- One of two parallel plates that make up a jaw of a robot's claw. It has to hold an opponent's limb and grip with 5 N at its tip.
- Datum: the jaw's pivot, with x outward and y back toward the elbow. The claw's middle line is at x = -10.5; the mirrored jaw pivots at x = -21 and moves in the same plane.
- On the pivot: a gear face with four M2 threads at 45° on a 14.8 mm circle. The screws are M2x3.5 with 0.5 mm heads. A centre screw head, 7.4 mm across, stands up to 1.6 mm above the gear face.
- A fixed cover lies 2.85 mm above the gear face.
- Two spacer blocks are screwed on, with three M2 screws each at 7.7 mm pitch: centred at (10, -41), leaning 8°, and at (-1, -102), leaning 19.5°, upper ends outward.
- Tip at least 105 mm from the pivot.
- Load: 4.1 N m at stall, in one plate as far as the first block.
- 320 a year.

Weight at the end of an arm costs shoulder torque, so I want a light, stiff sheet. Phenolic laminate, 2 mm thick, is about half the density of aluminium and is drilled and routed without tooling. With the 0.5 mm screw heads it leaves 0.35 mm under the cover.

The tip is 119 mm out, so stall gives 4.1 / 0.119 = 34 N there. At the first block's upper screw the plate is about 18 mm wide, and bending comes to some 32 MPa. It tapers toward the tip as the moment falls.

Bending is highest at the neck under the root, 18 mm wide and 111 mm from the tip: 34 x 111 / (2 x 18² / 6) = 35 MPa. The disc meets the inner edge there, on the side that gripping pulls, so this corner is rounded to a 5 mm radius. The stress still rises some 1.4 times in the curve, to about 50 MPa, while a cotton-based laminate bears some 60 to 80 MPa in tension. A sharp corner would leave the neck 17 mm wide, at 40 MPa, and at least double that, to 80 MPa or more, so the plate could crack at stall. The rounding stays 5 mm from the middle line.

The root is a disc of 10.2 mm radius, which leaves 0.6 mm to its partner. An 8.5 mm eye clears the centre screw. The inner edge stands back 7.2 mm from the middle line, so a part up to 14 mm thick fits between shut jaws. Below that, three serrations step in toward the tip, which stops 0.2 mm short of the middle.

CAD program (build123d, mm):

```python
"""Jaw plate. About its pivot: x outward, y toward the elbow."""

from math import cos, radians, sin
from build123d import *

SHEET = 1.5
STOUT = 2
M2_FREE = 2.2
SERVO_W = 32
SIDE = SERVO_W / 2
HORN_PCD = 14.8
HORN_EYE = 8.5
SALTIRE = (45, 135, 225, 315)
FORK_DEPTH = 19.5
FORK_DROP = FORK_DEPTH + STOUT + SHEET  # from the elbow's axis to the face that the claw's servo lies on
JAW_Z = -(FORK_DROP + SIDE)
MODULE = 1
TEETH = 21
JAW_X = MODULE * TEETH / 2
JAW_T, JAW_TIP, JAW_FLOAT = 2, -158, 0.3
NECK_R = 5  # in the corner between disc and inner edge, which gripping pulls open
JAW_BLOCK_PITCH = 7.7
JAW_BLOCKS = [(20.5, -80, 8), (9.5, -141, 19.5)]


def polar(r, angle, centre=(0, 0)):
    return centre[0] + r * cos(radians(angle)), centre[1] + r * sin(radians(angle))


def outline(*corners):
    """A face through corners (u, v) or (u, v, radius)."""
    if sum(a[0] * b[1] - b[0] * a[1] for a, b in zip(corners, corners[1:] + corners[:1])) < 0:
        corners = corners[::-1]
    face = Face(Wire.make_polygon([c[:2] for c in corners]))
    for c in corners:
        if len(c) > 2:
            face = face.fillet_2d(c[2], [face.vertices().sort_by_distance((*c[:2], 0))[0]])
    return face


def bores(d, *points):
    with Locations(*points):
        Circle(d / 2, mode=Mode.SUBTRACT)


def horn_holes(centre, angles=range(0, 360, 45), d=M2_FREE):
    bores(HORN_EYE, centre)
    bores(d, *(polar(HORN_PCD / 2, a, centre) for a in angles))


def block_screws(x, z, lean):
    return [(x + k * JAW_BLOCK_PITCH * sin(radians(lean)), z + k * JAW_BLOCK_PITCH * cos(radians(lean))) for k in (1, 0, -1)]


serration = [(7.2 - 0.95 * k - (1.1 if k % 2 else 0), -132 - 3 * k) for k in range(6)]
edge = [(13, -29), (22, -34.5, 4), (24, -44, 2), (28.5, -49, 3), (18, -134, 20), (9.5, JAW_TIP, 3.5), (0.2, JAW_TIP, 1.5), (0.2, -150), *serration[::-1], (7.2, -59, 2), (8, -46)]
with BuildPart() as jaw:
    with BuildSketch():
        add(outline(*((x - JAW_X, z - JAW_Z, *r) for x, z, *r in edge)))
        Circle(JAW_X - JAW_FLOAT)
        horn_holes((0, 0), SALTIRE)
        bores(M2_FREE, *((x - JAW_X, z - JAW_Z) for block in JAW_BLOCKS for x, z in block_screws(*block)))
    extrude(amount=JAW_T / 2, both=True)
    fillet(jaw.edges().filter_by(Axis.Z).sort_by_distance((7.2 - JAW_X, JAW_FLOAT - JAW_X, 0))[:1], NECK_R)

result = jaw.part
```
